A pool cleaner's front wheel turns on a fixed stainless stub axle, 8 mm across, with one end knurled. Your part joins that axle to the frame. Datum: the axle's inner end, on its centre line; x outward, y forward, z up, mm.

The frame offers two posts, 10.6 across, with faces at z 7 and 10-32 threads that take screws from below: one at x -1, y 21, the other at x 7, y -17. It also has a rib at x 13.5 with a hollow of 10 mm radius, open downward and centred on the axle. A spacer for the wheel's bearing stands against your part at x 16.

Setting the cleaner down hard pushes the wheel up with 300 N at x 70.5. The wheel must keep its direction afterwards. The part is always wet with chlorinated water. Quantity: 40,000 a year.

The 300 N act 57 mm outboard of the frame's rib. I let the rib take the upward push: a collar of 20 mm diameter at the block's mouth fits its hollow. The screws then only hold the inner end up. The round collar takes no twist, so their pulls balance about the axle, 21 × inner = 17 × outer: 300 × 57 / (6.5 + 14.5 × 17 / 21) = 940 N on the outer one, and 760 N on the inner one.

The block is PBT with 30% glass, moulded round the axle's knurl, so there is no fit to work loose. It grips the axle over 16 mm, and the peak pressure there is about 57 MPa, which this material carries. The body is 14.8 mm across, so 3.4 mm of plastic surround the steel.

Two ears, 14 mm high, reach the posts on a flat web with ribs above and below. The inner ear has a rim 1.2 mm high that fits round its post. Together with the collar it fixes the wheel's direction, which screws in clearance holes would not do. The mould parts in the axle's plane.

The model, in build123d:

```python
"""Front axle block. x runs from the cleaner's middle, so the axle's inner end lies at x 28; y and z start on the axle's centre line."""

import math
from build123d import *

RIGHT_X = 75
DRAFT = 0.7
SLOPE = math.tan(math.radians(DRAFT))
THREAD_8 = 4.17
THREAD_L, TAP_DRILL, TAP_DRILL_L, END_CONE = 10, 3.4, 13, 1  # the 8-32 holes in the shafts' ends
CLEAR_10 = 5.4
BOSS_D = 11
BEARING_W = 6
STUB_D = 8
HUB_BEARING = 14  # the outer bearing's seat, from the tyre's inner face
EAR_H = 7
BLOCK_FACE_X = 44
FRONT_BLOCK = ((27, 21), (35, -17))
BLOCK_R = 7.4
MOUTH_R = 10
MOUTH_W = 4
PILOT_H = 1.2
PILOT_R = 6.7
STUB_X, STUB_CHAMFER, STUB_END = 28, 0.5, RIGHT_X + HUB_BEARING + BEARING_W - 0.2


def along_x(x, y=0.0, z=0.0, way=1):
    """A work plane on a wheel axis: u forward (backward if way is -1), v up."""
    return Plane((x, y, z), x_dir=(0, way, 0), z_dir=(way, 0, 0))


def upright(x, y, z=0.0):
    return Plane((x, y, z), x_dir=(1, 0, 0), z_dir=(0, 0, 1))


def outline(corners, plane=Plane.XY):
    """A face through (u, v) corners; a third number rounds that corner."""
    points, runs = [Vector(*c[:2]) for c in corners], []
    for k, corner in enumerate(corners):
        p = points[k]
        if len(corner) == 2:
            runs.append((p,))
            continue
        a, b = (points[k - 1] - p).normalized(), (points[(k + 1) % len(points)] - p).normalized()
        half = math.acos(a.dot(b)) / 2
        reach = corner[2] / math.tan(half)
        runs.append((p + a * reach, p + (a + b).normalized() * (corner[2] / math.sin(half) - corner[2]), p + b * reach))
    edges = []
    for run, following in zip(runs, runs[1:] + runs[:1]):
        edges += [Edge.make_three_point_arc(*run)] if len(run) == 3 else []
        edges.append(Edge.make_line(run[-1], following[0]))
    return plane * Face(Wire(edges))


def turned(profile, plane=Plane.XY, arc=360):
    """An (r, z) profile revolved about the plane's normal."""
    return plane * Solid.revolve(outline(profile, Plane.XZ), arc, Axis.Z)


def peg(x, y, z0, z1, d, slope=SLOPE):
    """An upright boss or hole, d across at z0, whose radius changes by slope toward z1."""
    return turned([(0, z0), (d / 2, z0), (d / 2 + slope * abs(z1 - z0), z1), (0, z1)], upright(x, y))


def inset(corners, by, closed=True):
    """The corners moved to the left of their run, which is inward for a counter-clockwise outline."""
    points, moved = [Vector(*c[:2]) for c in corners], []
    for k, p in enumerate(points):
        before = (p - points[k - 1]).normalized() if k or closed else None
        after = (points[(k + 1) % len(points)] - p).normalized() if k < len(points) - 1 or closed else before
        before = after if before is None else before
        q = p + Vector(-before.Y - after.Y, before.X + after.X) * (by / (1 + before.dot(after)))
        turn = math.copysign(by, before.cross(after).Z)
        moved.append((q.X, q.Y, *(max(r - turn, 0.4) for r in corners[k][2:])))
    return moved


def drafted(corners, z0, z1, slope=SLOPE, plane=Plane.XY):
    """A counter-clockwise outline at z0 drawn out to z1, narrowing by slope."""
    ends = (corners, z0), (inset(corners, slope * abs(z1 - z0)), z1)
    return Solid.make_loft([outline(c, plane.offset(z)).outer_wire() for c, z in ends], ruled=True)


def web(start, end, thickness, z0, z1, slope=SLOPE):
    """A rib between two points, thickest at z0."""
    a, b = Vector(*start), Vector(*end)
    side = Vector(a.Y - b.Y, b.X - a.X).normalized() * thickness / 2
    return drafted([(p.X, p.Y) for p in (a - side, b - side, b + side, a + side)], z0, z1, slope)


def make_stub_axle():
    r, length = STUB_D / 2, STUB_END - STUB_X
    with BuildPart() as axle:
        revolve(outline([(0, 0), (r - STUB_CHAMFER, 0), (r, STUB_CHAMFER), (r, length - STUB_CHAMFER), (r - STUB_CHAMFER, length), (0, length)], Plane.XZ), Axis.Z)
        add(end_thread(length, -1), mode=Mode.SUBTRACT)
    return axle.part


def end_thread(z, way):
    """An 8-32 hole in the end of a shaft, with its tap drill beyond."""
    return turned([(0, z), (THREAD_8 / 2, z), (THREAD_8 / 2, z + way * THREAD_L), (TAP_DRILL / 2, z + way * THREAD_L), (TAP_DRILL / 2, z + way * TAP_DRILL_L), (0, z + way * (TAP_DRILL_L + END_CONE))])


def ear(x, y, z, height):
    return [peg(x, y, z, z + way * height, BOSS_D, -SLOPE) for way in (1, -1)]


def ear_hole(x, y, z, height):
    return turned([(0, z - height - 1), (CLEAR_10 / 2 + 0.1, z - height - 1), (CLEAR_10 / 2, z), (CLEAR_10 / 2 + 0.1, z + height + 1), (0, z + height + 1)], upright(x, y))


screws = FRONT_BLOCK

(x0, y0), (x1, y1), collar = *screws, BLOCK_FACE_X - MOUTH_W
body = [(0, STUB_X - 2.3), (STUB_D / 2 - 0.3, STUB_X - 2.2), (BLOCK_R, STUB_X + 1), (BLOCK_R, collar - 0.2), (MOUTH_R, collar), (MOUTH_R, BLOCK_FACE_X - 0.3), (STUB_D / 2, BLOCK_FACE_X), (0, BLOCK_FACE_X)]
with BuildPart() as block:
    add(turned(body, along_x(0)))
    for root, x, y in ((STUB_X + 5.5, x0, y0), (x1, x1, y1)):
        add([web((root, 0), (x, y), 8, 0, way * 1.6) for way in (1, -1)] + [web((root + side, 0), (x + side, y), 2.2, 0, way * 6.4) for way in (1, -1) for side in (2.7, -2.7)] + ear(x, y, 0, EAR_H))
    add(peg(x0, y0, 0, EAR_H + PILOT_H, 2 * PILOT_R, -SLOPE))
    add(peg(x0, y0, EAR_H, EAR_H + 2 * PILOT_H, BOSS_D - 0.2, 0.1), mode=Mode.SUBTRACT)
    add([ear_hole(x, y, 0, EAR_H) for x, y in screws] + [Pos(STUB_X, 0, 0) * Rot(0, 90, 0) * make_stub_axle()], mode=Mode.SUBTRACT)

result = block.part
```
